- Seals the door of a wafer box against dust, all the way round.
- The door is 365 x 307 mm with R21 corners. Distances count inward from this outline, depths from the door's face.
- Seat in the door: a groove from 8.1 to 10.7 mm in, with its floor 25 deep. Its outer wall ends 28.5 deep, its inner wall 32 deep.
- Sealing face: a flat step of the box's frame, 32 deep. It is free for the seal from the outline to 8 mm in.
- The inner wall stops the door on the step. With a full box the door may stay 0.3 mm short of that stop, and the seal must still close.
- The door is pushed shut lightly, so the closing force must be small.
- It must stay in the door when this opens, and come out by hand for renewal.
- Washed in water; 5 to 70 °C; sees the wafers' air; 100,000 a year.

A small closing force and a gap that varies by 0.3 mm rule out a squeezed solid cord. This is a lip that bends. It stands 5 mm high from the groove's outer wall and reaches 33.5 mm deep when free, so the step bends it by 1.5 mm. With the door 0.3 mm short, 1.2 mm remain.

The lip leans outward and ends 2.2 to 3 mm in from the outline, on the free part of the step. A 1.2 mm web joins it to the root across the groove's outer wall.

The root has a bead on either flank, each 0.3 mm proud of the 2.6 mm groove. They wedge it in without glue, and it still pulls out by hand.

It is moulded in TPE as an endless ring, since a joint in a cut profile would be the first place to leak. As the lip leans, each mould half forms one of its flanks; they part along its outer edge, 0.6 mm back from the tip. The material enters at the root, so neither parting line nor gate mark touches the sealing edge.

The model, in CadQuery:

```python
"""Gasket. Endless lip seal, drawn free: two beads wedge the root in its groove and the lip bends on the step."""

import cadquery as cq

STEP = 32
DOOR_W, DOOR_H, DOOR_R = 365, 307, 21  # SEMI E62
GROOVE, GROOVE_TOP, SQUEEZE = (8.1, 10.7), 28.5, 1.5  # gasket groove; how far the step bends the lip


def ring(section):
    """A section (in from the edge, z) swept round the door's outline."""
    x, y, r = DOOR_W / 2, DOOR_H / 2, DOOR_R
    outline = (
        cq.Workplane("XY")
        .moveTo(0, y)
        .hLineTo(x - r)
        .tangentArcPoint((r, -r))
        .vLineTo(r - y)
        .tangentArcPoint((-r, -r))
        .hLineTo(r - x)
        .tangentArcPoint((-r, r))
        .vLineTo(y - r)
        .tangentArcPoint((r, r))
        .close()
    )
    profile = cq.Workplane("YZ").polyline([(DOOR_H / 2 - u, z) for u, z in section]).close()
    return profile.sweep(outline)


(g0, g1), z, tip = GROOVE, -GROOVE_TOP, -STEP - SQUEEZE
flank = [(0.1, z + 1.2), (0.3, z + 2), (-0.2, z + 3)]
root = [(g0 - 0.1, z), *[(g0 - u, v) for u, v in flank], *[(g1 + u, v) for u, v in reversed(flank)], (g1 + 0.1, z - 1.2)]

result = ring([*root, (5.5, z - 1.2), (3, tip), (2.2, tip), (2, tip + 0.6), (5, z)])
```
